On a hoist's 25 mm drive shaft, a wheel must be kept at its place between two bearings. This part fills the outer side, from the wheel's face to the bearing's inner ring, nominally 64 mm away, and turns with the shaft. The ring is 34 mm in outside diameter, and the part passes through a 36 mm hole in a welded wall whose position varies from frame to frame. It must also stop the wheel's key, whose top is 15.5 mm from the shaft's axis, from creeping out along an open keyway. Side force reaches 700 N, in corrosive splash; 80 a year.

A plain sleeve does both jobs, provided that its end covers the key. With 32 mm outside and 26 mm inside, its wall lies between radii of 13 and 16 mm, squarely in front of a key that reaches 15.5 mm. The outside stays within the bearing's 34 mm ring and clears the wall's hole by 2 mm all round. The bore slides over the shaft with 1 mm to spare.

The 700 N side force on 273 mm² is under 3 MPa, so strength decides nothing.

Length does matter, because welded walls vary. The sleeve is parted from 32 x 3 mm stainless 304 tube at 66 mm, since facing can only shorten it, then faced to the gap measured in its own frame, nominally the 64 mm modelled here. It is tumbled and left bare, as paint would crush at the ends and let the wheel move.

The model, in build123d:

```python
"""Outer spacer."""

from build123d import *

SHEET_T = 3
CARRIAGE_W = 174
WHEEL_W = 50
INSERT_BACK = 2  # of an insert's inner ring, from the unit's mounting face
SPACER_D = 32
OUTER_SPACER_LEN = (CARRIAGE_W - WHEEL_W) / 2 + INSERT_BACK
LOW = (Align.CENTER, Align.CENTER, Align.MIN)
SPACER_BORE = SPACER_D - 2 * SHEET_T
outside = SPACER_D
bore = SPACER_BORE
length = OUTER_SPACER_LEN

with BuildPart() as part:
    Cylinder(outside / 2, length, align=LOW)
    Cylinder(bore / 2, length, align=LOW, mode=Mode.SUBTRACT)

result = part.part
```
